Each lamp of an outdoor floodlight needs a housing that sheds 12 W and tilts on an arm; 200,000 are made a year. With the pivot as zero and the beam as axis, the LED face lies at 78.4 mm, on a 50 mm disc stack 3.5 thick held by two M3 × 8 screws 40 apart; in front come a reflector 8.6 high and 53.1 across, a 58 × 3 glass with 1.5 mm gasket lips (59.7 across), a 0.8 retaining ring for a 60 bore, and a hood of 64.3 bore, turned by hand and locked by an M3 set screw at 83. The arm's end is 13 in radius, and the lamp tilts on it by 95° up and 75° down. The arm's flat face, in the plane through the pivot, has 24 V pockets out to 9.8 radius; an M4 screw enters 6.5 mm, a 20 × 1.5 O-ring seals round the joint, three 1.8 mm leads and an M4 earth screw need room, and the load is 22 N at 90 mm.

Heat and the clamped joint both call for metal, so the body is die cast in A380 aluminium, cored from the front, with a slide for the knuckle. Sixteen tapered fins run along the cone, in the direction of the pull, and stay within the hood's diameter.

The disc stack sits on a ledge from 22.4 mm radius outward, where its heat enters the casting. The glass recess is 60 across. Its ring groove leaves 1.2 mm for each 1.5 mm gasket lip, a 20% squeeze that does not depend on the hood. The hood turns on a 64 mm spigot with a groove 3.4 wide and 1 deep for its set screw. Spigot, seats and grooves are turned.

At the knuckle, 24 sharp teeth leave no flats, so they slide home from any angle. The O-ring lies outside them in a groove 1.15 deep, squeezed by 23%. The leads run round the tapped M4 hub. Powder coat covers the outside, while teeth, seats and earth boss stay bare.

CAD program (FreeCAD, mm):

```python
"""Head body."""

import FreeCAD as App
import Part
from FreeCAD import Vector
from math import atan2, degrees, radians, sin, sqrt, tan

EARTH_DEPTH = 9.5
EAR_R = 13
SHOULDER = 13.5
TILT_UP = 95
WIREWAY_R, WIREWAY_DEPTH, HUB_R = 7.4, 6.8, 3.7
TEETH, TOOTH_SLOPE, TOOTH_R, RING_R = 24, 0.13, 9.5, 10.75
PIVOT_DEPTH = 9.5
FINS, FIN_START, NECK_END, CONE_END, RIM_START, RIM_END = 16, 22, 20, 73, 79, 87
NECK_R, CONE_R, COLLAR_R, FIN_R = 13.5, 24.5, 28, 31.2
NECK_FLOOR, NECK_BORE_R = 17, 10.6
HEAD_EARTH = Vector(0, 15.2, 60)
SPIGOT_R, HOOD_GROOVE_R, HOOD_GROOVE_W, HOOD_SCREW_Z = 32, 31, 3.4, 83  # the visor turns on the spigot; a set screw in the groove keeps and locks it
BOARD_R, PLATE_T, PAD_T, LED_BOARD_T, REFLECTOR_H = 25, 2, 0.5, 1, 8.6
LED_Z = RIM_END - REFLECTOR_H
SEAT_Z = LED_Z - LED_BOARD_T - PAD_T - PLATE_T
POCKET_R, RIM_BORE_R, SEAT_BORE_R = BOARD_R + 0.4, 26.8, 22.4
BOARD_SCREWS = [(-20, 0), (20, 0)]
BOARD_SCREW_DEPTH = 7
GLASS_T = 3
RECESS_R = 30
GASKET_GAP = 1.2
RETAINER_R = 30.7
RETAINER_T = 0.8
RETAINER_GROOVE = 1
RETAINER_Z = RIM_END + GLASS_T + 2 * GASKET_GAP
LEDGE_Z = RETAINER_Z + RETAINER_T + 1.6

ORIGIN = Vector(0, 0, 0)
X_AXIS, Y_AXIS, Z_AXIS = Vector(1, 0, 0), Vector(0, 1, 0), Vector(0, 0, 1)


def slope(angle):
    return tan(radians(angle))


def outline(*corners):
    """A closed wire on XY through the corners (x, y) or (x, y, corner radius)."""
    points = [Vector(c[0], c[1], 0) for c in corners]
    stops = []
    for k, corner in enumerate(corners):
        point = points[k]
        if len(corner) == 2:
            stops.append([point])
            continue
        radius = corner[2]
        back = (points[k - 1] - point).normalize()
        ahead = (points[(k + 1) % len(points)] - point).normalize()
        half = back.getAngle(ahead) / 2
        reach = radius / tan(half)
        middle = (back + ahead).normalize() * (radius / sin(half) - radius)
        stops.append([point + back * reach, point + middle, point + ahead * reach])
    edges = []
    for k, stop in enumerate(stops):
        if len(stop) == 3:
            edges.append(Part.Arc(*stop).toShape())
        edges.append(Part.LineSegment(stop[-1], stops[(k + 1) % len(stops)][0]).toShape())
    return Part.Wire(edges)


def turned(*points):
    """The solid of revolution about Z of the outline (r, z) or (r, z, corner radius)."""
    face = Part.Face(outline(*points).rotated(ORIGIN, X_AXIS, 90))
    return face.revolve(ORIGIN, Z_AXIS, 360)


def pin(r, start, end, draft=0.0):
    """A round boss or hole along Z, of radius r at its start, that widens by the draft."""
    return turned((0, start), (r, start), (r + abs(end - start) * slope(draft), end), (0, end))


def tapped(d, pitch, depth):
    """A blind tapped hole, down from z = 0."""
    core, thread = (d - pitch) / 2, depth - 2 * pitch
    return turned((0, 0), (d / 2, 0), (d / 2, -thread), (core, -thread), (core, -depth), (0, -depth - 0.6 * core))


def flat_ring(outer, inner, thickness):
    return Part.makeCylinder(outer, thickness).cut(Part.makeCylinder(inner, thickness))


def section(z, *points):
    """A polygon at the height z, for a loft."""
    return outline(*points).translated(Vector(0, 0, z))


def around(solid, axis, count):
    """Copies of the solid, evenly turned about the axis."""
    return [solid.rotated(ORIGIN, axis, 360 * k / count) for k in range(count)]


def wireway():
    """The ring-shaped room for the leads in a knuckle half, about Z."""
    return turned((HUB_R, 0), (WIREWAY_R, 0), (WIREWAY_R - 0.5, WIREWAY_DEPTH, 1), (HUB_R + 0.5, WIREWAY_DEPTH, 1))


def passage(r, start, end):
    """The D-shaped way for the leads along Z, beside the knuckle's face."""
    side = Part.makeBox(60, 60, 60, Vector(0, -30, -30))
    side = side.rotated(ORIGIN, Y_AXIS, -3 if start > end else 3).translated(Vector(2.8, 0, start))
    return pin(r, start, end, -3).rotated(ORIGIN, Z_AXIS, 180).common(side)


def teeth(start, end, more):
    """A ring of sharp V teeth on the plane x = 0, toward -x. They widen with the radius and leave no flats, so that they slide into mesh from any angle."""
    sections = []
    for r in (start, end):
        height = r * TOOTH_SLOPE + more
        half = height * slope(180 / TEETH) / TOOTH_SLOPE
        sections.append(section(r, (0, -half), (0, half), (-height, 0)))
    tooth = Part.makeLoft(sections, True, True)
    return around(tooth, X_AXIS, TEETH)


def knuckle_gap():
    """The room for the arm's half of the knuckle: x < 0, up to a sloped shoulder that stays clear of the arm. The travel ends where the arm's own shoulder meets this part's neck."""
    high = SHOULDER + 16 * slope(TILT_UP - 90)
    points = [(0, SHOULDER), (-16, high), (-16, -60), (16, -60), (16, high), (0, SHOULDER)]
    face = Part.Face(Part.makePolygon([Vector(0, y, z) for y, z in points]))
    return face.extrude(Vector(-80, 0, 80 * slope(2)))


def fins():
    """Tapered fins on the cone, with bowed tips; the two side fins stand on a wider rib."""
    profiles = []
    for z, foot in ((NECK_END - 1, 1.15), (RIM_START, 1.4)):
        root = NECK_R + (CONE_R - NECK_R) * (z - NECK_END) / (CONE_END - 2 - NECK_END)
        profiles.append(section(z, (root - 0.4, -foot - 0.8), (root + 0.4, -foot, 1), (root + 9, 0.8 - foot),
                                (root + 9, foot - 0.8), (root + 0.4, foot, 1), (root - 0.4, foot + 0.8)))

    start, end = Vector(16, -3, FIN_START), Vector(FIN_R, -3, RIM_START)
    chord = end - start
    bow = 170 - sqrt(170 ** 2 - (chord.Length / 2) ** 2)
    middle = (start + end) * 0.5 + Vector(chord.z, 0, -chord.x).normalize() * bow
    sides = Part.makePolygon([end, Vector(0, -3, RIM_START), Vector(0, -3, NECK_END - 1),
                              Vector(NECK_R - 0.5, -3, NECK_END - 1), start])
    tip = Part.Face(Part.Wire([Part.Arc(start, middle, end).toShape()] + sides.Edges)).extrude(Vector(0, 6, 0))
    fin = Part.makeLoft(profiles, True, True).common(tip)

    sections = [
        section(z, (root, -1.5 - high / 3), (root + high, -1.5), (root + high, 1.5), (root, 1.5 + high / 3))
        for z, root, high in ((NECK_END + 1, NECK_R - 1, 2), (RIM_START, CONE_R, 4.5))
    ]
    rib = Part.makeLoft(sections, True, True)
    return around(fin, Z_AXIS, FINS) + around(rib, Z_AXIS, 2)


def head_room():
    """The head's hollow: glass recess, reflector bore, board pocket, cone and the way to the knuckle."""
    room = turned((0, NECK_FLOOR), (NECK_BORE_R, NECK_FLOOR, 1), (SEAT_BORE_R - 0.2, CONE_END), (SEAT_BORE_R, SEAT_Z), (0, SEAT_Z))
    # the seam of each post lies in the wall
    for x, y in BOARD_SCREWS:
        post = pin(3.2, SEAT_Z, NECK_END, 2.2).rotated(ORIGIN, Z_AXIS, degrees(atan2(y, x)))
        room = room.cut(post.translated(Vector(x, y, 0)))
    post = pin(4.6, 0, -42, 1.5).rotated(ORIGIN, Z_AXIS, 90)
    room = room.cut(post.translated(HEAD_EARTH + Vector(0, 0.4, 0)))
    pocket = turned((0, SEAT_Z), (POCKET_R, SEAT_Z), (POCKET_R, LED_Z + 2), (RIM_BORE_R - 0.45, LED_Z + 2, 0.8), (RIM_BORE_R, RIM_END),
                    (RECESS_R, RIM_END), (RECESS_R, LEDGE_Z - 0.4), (RECESS_R + 0.4, LEDGE_Z), (0, LEDGE_Z))
    return room.fuse(pocket).fuse(passage(9.5, NECK_FLOOR, 4.5))


machined = True

body = Part.makeSphere(EAR_R, ORIGIN, Z_AXIS, -90, 0, 360).rotated(ORIGIN, Z_AXIS, 180)
body = body.fuse(
    turned((0, 0), (EAR_R, 0), (NECK_R, NECK_END), (CONE_R, CONE_END - 2), (COLLAR_R, CONE_END + 1.5), (COLLAR_R + 0.2, RIM_START),
           (SPIGOT_R, RIM_START), (SPIGOT_R, LEDGE_Z - 0.5), (SPIGOT_R - 0.5, LEDGE_Z), (0, LEDGE_Z))
)
body = body.fuse(fins())
body = body.cut(knuckle_gap())
body = body.cut(head_room())

ring_groove = turned((RING_R - 1.1, 0), (RING_R + 1.1, 0), (RING_R + 0.9, 1.15), (RING_R - 0.9, 1.15))
body = body.cut(wireway().rotated(ORIGIN, Y_AXIS, 90))
body = body.cut(ring_groove.rotated(ORIGIN, Y_AXIS, 90))
body = body.fuse(teeth(WIREWAY_R + 0.1, TOOTH_R, 0.03))

if machined:
    body = body.cut(pin(RETAINER_R, RETAINER_Z + RETAINER_T, RETAINER_Z + RETAINER_T - RETAINER_GROOVE))
    hood_groove = flat_ring(SPIGOT_R + 1, HOOD_GROOVE_R, HOOD_GROOVE_W)
    body = body.cut(hood_groove.translated(Vector(0, 0, HOOD_SCREW_Z - HOOD_GROOVE_W / 2)))
    body = body.cut(tapped(4, 0.7, PIVOT_DEPTH).rotated(ORIGIN, Y_AXIS, -90))
    for x, y in BOARD_SCREWS:
        body = body.cut(tapped(3, 0.5, BOARD_SCREW_DEPTH).translated(Vector(x, y, SEAT_Z)))
    body = body.cut(tapped(4, 0.7, EARTH_DEPTH).translated(HEAD_EARTH))

result = body.removeSplitter()
Part.show(result)
```
